This part carries a steering servo's motor, gears and sensor. Positions are (x, y) from the body's centre; z is from the servo's base. 1,500 a year.

- Body 40 x 20; covers join at z 2.4 and 22.6 on eight-sided outlines 37.6 x 17.6. An O-ring of 0.6 cord seals each joint; the lower one's rebate is in this part, the upper one's in the top cover. Four M2 screws pass at (±17.8, ±7.8).
- Motor Ø17.4 x 18 at x 9.75, face at z 21.6, two M1.6 screws at y ±5.5. It must shed heat.
- Its Ø3.5 pinion meshes at z 23.7 to 24.7 with a wheel of radius 7.83 at x 0.75.
- Above that pinion, a Ø2 pin starts at z 26. Its gear rests at z 28 and is hollow below, Ø7.5.
- Bush Ø4.5 at x 0.75, from z 22.
- Output bearing 11 x 4 at x -10, from z 19.4; potentiometer below, face at z 15.7, pilot Ø5, M2 screw 6.7, 4.7 from its axis.
- Output lug, 2 wide, radius 7.35, z 23.7 to 26.3: stop it 95° either side of -x, at 4.31 N m.
- Board top at z 3.3; lead grommet 6.2 x 3 at z 5.8, minus end.

Motor heat and stall loads meet in this part, so it is milled from 6061-T6 and anodised. A 1.9 mm deck separates motor and gears. The motor sits in a 17.45 mm bore, close enough for heat-sink paste to bridge.

The pin above the motor needs a support that doesn't block the pinion. A Ø7 post, bored to 4.8 mm, stands over it and has a window on the wheel's side. A flat on the post lets the wheel be lowered beside it and slid into mesh. The post stays 0.25 mm clear of the hollow gear.

A 0.7 mm rim round the deck locates the top cover and backs two stop blocks. At stall the lug presses on them with about 650 N over 2.8 mm², or 230 MPa, below the alloy's yield of about 275 MPa.

The potentiometer's pilot hole goes right through, so a drift can push out the bearing. A channel in the bay's roof saves mass.

The model, in CadQuery:

```python
"""Middle case."""

from math import cos, radians, sin, sqrt, tan
import cadquery as cq

BODY_L = 40
BODY_W = 20
BODY_R = 2
LOW_JOINT, HIGH_JOINT = 2.4, 22.6  # heights of the two seams
PINION2_COUNT = 10
WHEEL3_MODULE, WHEEL3_COUNT = 0.4, 35
PINION3_COUNT = 10
OUTPUT_MODULE, OUTPUT_COUNT = 0.5, 33
OUTPUT_X = -10
CENTRE_X = OUTPUT_X + OUTPUT_MODULE * (OUTPUT_COUNT + PINION3_COUNT) / 2
MOTOR_X = CENTRE_X + WHEEL3_MODULE * (WHEEL3_COUNT + PINION2_COUNT) / 2
WHEEL1_T = 1
WHEEL2_T = 1.2
GAP, END_PLAY = 0.2, 0.1  # between wheels, and along the pins
PRESS = 0.02
LEAD_IN = 0.3
DECK, DECK_T = 23.5, 1.9
WHEEL1_Z = DECK + GAP
WHEEL2_Z = WHEEL1_Z + WHEEL1_T + GAP
OUTPUT_Z = WHEEL2_Z + WHEEL2_T + GAP
HAT_H = 4.6
CROWN_T = 1.3
CENTRE_PIN_L = 13.8  # DIN 5402
POST_PIN_D, POST_PIN_L = 2, 9.8  # DIN 5402
PIN_PILOT = 1.7  # drilled on under the post's pin; the step is the pin's shoulder
STUB2_L = CROWN_T + GAP
PINION2_Z = WHEEL2_Z + HAT_H - STUB2_L
BUSH_D = 4.5
BUSH_L = 1.7
BUSH_SEAT = BUSH_L - GAP
PIN_TOP = DECK - BUSH_SEAT + CENTRE_PIN_L
POST_SEAT = PINION2_Z - (PIN_TOP - POST_PIN_L)
LOWER_BEARING_D, LOWER_BEARING_W = 11, 4  # 694ZZ, static rating 350 N; 270 N from the teeth at stall
LOWER_BEARING_INNER, LOWER_BEARING_OUTER = 6.4, 9.6  # the rings' facing diameters
LOWER_SEAT_D = LOWER_BEARING_D - PRESS / 2  # N7 seat
LOWER_RELIEF_D = (LOWER_BEARING_INNER + LOWER_BEARING_OUTER) / 2
RELIEF_H = 0.15  # in a seat's floor, which touches the outer ring only
LOWER_BEARING_Z = DECK - END_PLAY - LOWER_BEARING_W
HUB_FILLET = 0.5
TRAVEL, OVERTRAVEL = 90, 5  # degrees each way: the controller's range, and on from there to the stops
LUG_W = 2
WALL, ROOM_R, LIP_PLAY = 1.2, 3.2, 0.03
RIM_T, RIM_TOP = 0.7, OUTPUT_Z - HUB_FILLET  # the deck's rim locates the top cover and backs the two stop blocks
BLOCK_Y, BLOCK_W, BLOCK_EDGE, BLOCK_ROOT, BLOCK_BLEND = 5.6, 2.4, 0.2, 0.8, 1.6  # their toes let the lower bearing pass
POST_D, POST_BORE, POST_FLAT = 7, 4.8, 2  # hollow post over the motor pinion; the first wheel is lowered past its flat
POST_BORE_TOP, WINDOW_X = WHEEL2_Z + 0.5, MOTOR_X - 1
BAY_TOP, SLEEVE_T = 15.7, 1  # electronics bay, and the wall between it and the motor
CHANNEL_R, CHANNEL_W, CHANNEL_ANGLES, CHANNEL_TOP = 6.2, 5, (70, 360), LOWER_BEARING_Z - 1  # lightens the bay's roof
SEAT_Y, SEAT_H = 7.1, 0.4  # the board's edges lie on two seats; between them the sleeve's end is relieved
CASE_SCREW_HOLE = 2.2
POT_SCREW_D, POT_SCREW_HOLE = 2, 2.2
MOTOR_SCREW_HOLE = 1.7
SCREW_X = 17.8
SCREW_Y = 7.8
SCREW_PLACES = [(sx * SCREW_X, sy * SCREW_Y) for sx, sy in ((1, 1), (-1, 1), (-1, -1), (1, -1))]
REBATE_W = 0.72
REBATE_H = 0.48
MOTOR_BORE = 17.45
MOTOR_TOP = DECK - DECK_T
MOTOR_SCREW_Y = 5.5
MOTOR_SINK_D = 3.4
MOTOR_SINK_H = 0.5
MOTOR_SCREW_PLACES = [(MOTOR_X, side * MOTOR_SCREW_Y) for side in (1, -1)]
POT_PILOT_D = 5
POT_EAR_XY = (6.7, 4.7)
POT_THREAD_L = 3.5
BOARD_Z = 2.5
BOARD_T = 0.8
BOARD_TOP = BOARD_Z + BOARD_T
LEAD_Z = 5.8
LEAD_WINDOW = (6.2, 3)  # closed all round, so that the joint ring runs unbroken


def at(z, x=0):
    return cq.Workplane("XY", origin=(x, 0, z))


def rounded(corners):
    """A polygon through (x, y, corner radius)."""
    sketch = cq.Sketch().face(cq.Wire.makePolygon([cq.Vector(x, y, 0) for x, y, _ in corners], close=True))
    for x, y, radius in corners:
        sketch = sketch.vertices(cq.NearestToPointSelector((x, y, 0))).fillet(radius).reset()
    return sketch


def room_corners(grow=0):
    """The eight-sided room inside the walls, anticlockwise from the motor end; its slopes pass the case screws."""
    y = BODY_W / 2 - WALL + grow
    hub, half = (BODY_L - BODY_W) / 2, y * tan(radians(22.5))
    points = [(hub + y, -half), (hub + y, half), (hub + half, y), (-hub - half, y)]
    return [(s * px, s * py, ROOM_R + grow) for s in (1, -1) for px, py in points]


def room(grow=0):
    return rounded(room_corners(grow))


def deck_outline():
    """The deck inside its rim: two blocks stand into it, and the output gear's lug meets them."""
    corners, beyond = room_corners(-LIP_PLAY - RIM_T), radians(TRAVEL + OVERTRAVEL - 90)
    rim_y = corners[2][1]
    toe, root = (OUTPUT_X + LUG_W / 2 / cos(beyond) + y * tan(beyond) for y in (BLOCK_Y, rim_y))
    block = [(toe + BLOCK_W + rim_y - BLOCK_Y, rim_y, BLOCK_BLEND), (toe + BLOCK_W, BLOCK_Y, BLOCK_BLEND),
             (toe, BLOCK_Y, BLOCK_EDGE), (root, rim_y, BLOCK_ROOT)]
    return rounded(corners[:3] + block + corners[3:7] + [(x, -y, r) for x, y, r in block[::-1]] + corners[7:])


def bay_outline():
    """The electronics bay: the room up to the sleeve round the motor."""
    return (
        room()
        .push([(MOTOR_X, 0)])
        .circle(MOTOR_BORE / 2 + SLEEVE_T, mode="s")
        .reset()
        .push([(MOTOR_X + BODY_L / 2, 0)])
        .rect(BODY_L, BODY_W, mode="s")
        .reset()
        .vertices(">X")
        .fillet(ROOM_R)
        .reset()
    )


def channel_outline():
    """The channel in the bay's roof; it leaves the potentiometer's seat and the rib for its screw."""
    start, end = (radians(angle) for angle in CHANNEL_ANGLES)
    middle = (start + end) / 2
    inner, outer = CHANNEL_R - CHANNEL_W / 2, CHANNEL_R + CHANNEL_W / 2

    def point(r, angle, beyond=0):
        return (OUTPUT_X + r * cos(angle) - beyond * sin(angle), r * sin(angle) + beyond * cos(angle))

    return (
        cq.Sketch()
        .arc(point(outer, start), point(outer, middle), point(outer, end))
        .arc(point(outer, end), point(CHANNEL_R, end, CHANNEL_W / 2), point(inner, end))
        .arc(point(inner, end), point(inner, middle), point(inner, start))
        .arc(point(inner, start), point(CHANNEL_R, start, -CHANNEL_W / 2), point(outer, start))
        .assemble()
    )


def seat(d, depth, lead):
    """A flat-bottomed hole with a lead-in, going down from z = 0."""
    return (
        cq.Workplane("XZ")
        .polyline([(0, 0), (d / 2 + lead, 0), (d / 2, -lead), (d / 2, -depth), (0, -depth)])
        .close()
        .revolve(360, (0, 0, 0), (0, 1, 0))
    )


case = at(LOW_JOINT).rect(BODY_L, BODY_W).extrude(HIGH_JOINT - LOW_JOINT).edges("|Z").fillet(BODY_R)

# the rim that locates the top cover, and inside it the gear deck with the stop blocks
rim = (
    at(HIGH_JOINT)
    .placeSketch(room(-LIP_PLAY))
    .extrude(RIM_TOP - HIGH_JOINT)
    .faces(">Z")
    .edges()
    .chamfer(LEAD_IN)
)
case = case.union(rim).cut(at(DECK).placeSketch(deck_outline()).extrude(RIM_TOP - DECK))

# post for the second gear, with the window through which the first wheel reaches the motor pinion
flat_y = sqrt((POST_D / 2) ** 2 - POST_FLAT ** 2)
post = (
    at(DECK, MOTOR_X)
    .moveTo(-POST_FLAT, -flat_y)
    .threePointArc((POST_D / 2, 0), (-POST_FLAT, flat_y))
    .close()
    .extrude(PINION2_Z - DECK)
    .faces(">Z")
    .edges()
    .chamfer(LEAD_IN)
)
window = at(DECK, WINDOW_X - POST_D / 2).rect(POST_D, POST_D).extrude(POST_BORE_TOP - DECK)
case = case.union(post).cut(window)

# rebate for the joint ring, room for the board and the bottom cover's lip, electronics bay and the channel in its roof
for outline, top in ((room(REBATE_W), LOW_JOINT + REBATE_H), (room(), BOARD_TOP), (bay_outline(), BAY_TOP), (channel_outline(), CHANNEL_TOP)):
    case = case.cut(at(LOW_JOINT).placeSketch(outline).extrude(top - LOW_JOINT))
case = case.cut(at(BOARD_TOP, (OUTPUT_X + MOTOR_X) / 2).rect(MOTOR_X - OUTPUT_X, 2 * SEAT_Y).extrude(SEAT_H))

# motor bore, room for its pinion, and the holes for its screws
for d, top in ((MOTOR_BORE, MOTOR_TOP), (POST_BORE, POST_BORE_TOP), (PIN_PILOT, PINION2_Z)):
    case = case.cut(at(BOARD_TOP, MOTOR_X).circle(d / 2).extrude(top - BOARD_TOP))
case = (
    case.copyWorkplane(at(DECK))
    .pushPoints(MOTOR_SCREW_PLACES)
    .cboreHole(MOTOR_SCREW_HOLE, MOTOR_SINK_D, MOTOR_SINK_H, DECK_T)
)

# seats of the post's pin, the centre bush and the lower bearing
case = (
    case.cut(seat(POST_PIN_D, POST_SEAT, GAP).translate((MOTOR_X, 0, PINION2_Z)))
    .cut(seat(BUSH_D, BUSH_SEAT, GAP).translate((CENTRE_X, 0, DECK)))
    .cut(seat(LOWER_SEAT_D, DECK - LOWER_BEARING_Z, GAP).translate((OUTPUT_X, 0, DECK)))
)
# the potentiometer's pilot goes through, so that a drift reaches the bearing; the M2 thread is for its ear
case = (
    case.copyWorkplane(at(DECK, OUTPUT_X))
    .pushPoints([(0, 0)])
    .cboreHole(POT_PILOT_D, LOWER_RELIEF_D, DECK - LOWER_BEARING_Z + RELIEF_H, DECK - BAY_TOP)
)
case = (
    case.copyWorkplane(at(DECK, OUTPUT_X))
    .pushPoints([POT_EAR_XY])
    .cboreHole(POT_SCREW_D, POT_SCREW_HOLE, DECK - BAY_TOP - POT_THREAD_L, DECK - BAY_TOP)
)

case = case.copyWorkplane(at(HIGH_JOINT)).pushPoints(SCREW_PLACES).hole(CASE_SCREW_HOLE)
case = case.cut(
    cq.Workplane("YZ", origin=(-BODY_L / 2, 0, LEAD_Z)).slot2D(*LEAD_WINDOW).extrude(2 * WALL)
)

result = case
```
